- Valve passage through the liner and outer wall of a suction socket on an arm prosthesis. It must also seal the liner to the wall.
- Heights are from the wall's outer surface, outward plus.
- A fixed ring in the wall has an M24 x 0.75 female thread from -5.5 to -1.3, and a stop face at +0.2 with a 21 mm opening.
- The wall's inner seat is at -7. The silicone liner lies on it with a collar 3 mm thick, holed 23.8 mm and recessed 30.2 mm across on the stump's side.
- The collar should be squeezed by about a sixth.
- The valve plug is 20.9 mm across, with a 1.5 mm O-ring on an 18.5 mm groove floor. Its inner end must stop at -10.3.
- Suction reaches 13 kPa.
- Fitted from the stump's side with a 17 mm hexagon key; nothing may reach deeper than -12.
- Sweat; 300 a year.

One turned piece can be fastener, seal and valve seat together. It is 6061-T6, anodised black with the thread masked.

The tube screws outward until its end meets the stop at +0.2, so the squeeze depends on lengths and not on the fitter's hand. The 30 mm flange then has its face at -9.5 and presses the collar from 3 to 2.5 mm, on a land (30 - 24)/2 = 3 mm wide.

The 21 mm bore leaves the O-ring (21 - 18.5)/2 = 1.25 mm, a squeeze of 17 %. The wall outside the bore is 1.5 mm to the thread's crest.

At the inner end a 0.7 mm web has a 17.1 mm hexagon broached through it. The web takes the key, lets air through, and stops the plug at -10.3. Suction pushes the plug on to it with only 13 kPa x 346 mm² = 4.5 N.

CAD program (OpenSCAD, mm):

```openscad
// Port tube. Goes in from the stump's side and is screwed home against the ring's lip, by a key in its hexagon. Its flange then squeezes the liner's collar
// from 3 to 2.5 on a land 3 wide: that seals the suction, 13 kPa with 5 kg in the hand, and holds the liner to the wall.

$fn = 96;
eps = 0.01;

RUN = 0.05;
LEAD_IN = 0.3;
PORT_D = [26, 24, 21];
PORT_L = 11;
PORT_RING_Z = [-5.5, 0.2, 1.4];
PORT_FLANGE = [30, 1.5];
PORT_KEY = 17;
PLUG_Z = [-10.3, -3.3];

TUBE_CHAMFER = 0.4;
FLANGE_CHAMFER = PORT_FLANGE[1] / 4;


// The flange and the tube, with their outer edges chamfered.
module turned() {
    r_flange = PORT_FLANGE[0] / 2;
    r_tube = PORT_D[1] / 2;
    start = -PORT_L;
    step = start + PORT_FLANGE[1];
    end = PORT_RING_Z[1];
    rotate_extrude()
        polygon([
            [0, start],
            [r_flange - FLANGE_CHAMFER, start],
            [r_flange, start + FLANGE_CHAMFER],
            [r_flange, step - FLANGE_CHAMFER],
            [r_flange - FLANGE_CHAMFER, step],
            [r_tube, step],
            [r_tube, end - TUBE_CHAMFER],
            [r_tube - TUBE_CHAMFER, end],
            [0, end]
        ]);
}

// A bore along z, with a lead-in at its open mouth.
module bored(d, start, end, c = LEAD_IN) {
    rotate_extrude()
        polygon([
            [0, start],
            [d / 2, start],
            [d / 2, end - c],
            [d / 2 + c + eps, end + eps],
            [0, end + eps]
        ]);
}

// A hexagon with a corner toward x.
module hexagon(flats, start, end) {
    translate([0, 0, start])
        cylinder(r = flats / 2 / cos(30), h = end - start, $fn = 6);
}


difference() {
    turned();
    bored(PORT_D[2], PLUG_Z[0], PORT_RING_Z[1]);
    hexagon(PORT_KEY + 2 * RUN, -PORT_L - eps, PLUG_Z[0] + eps);
}
```
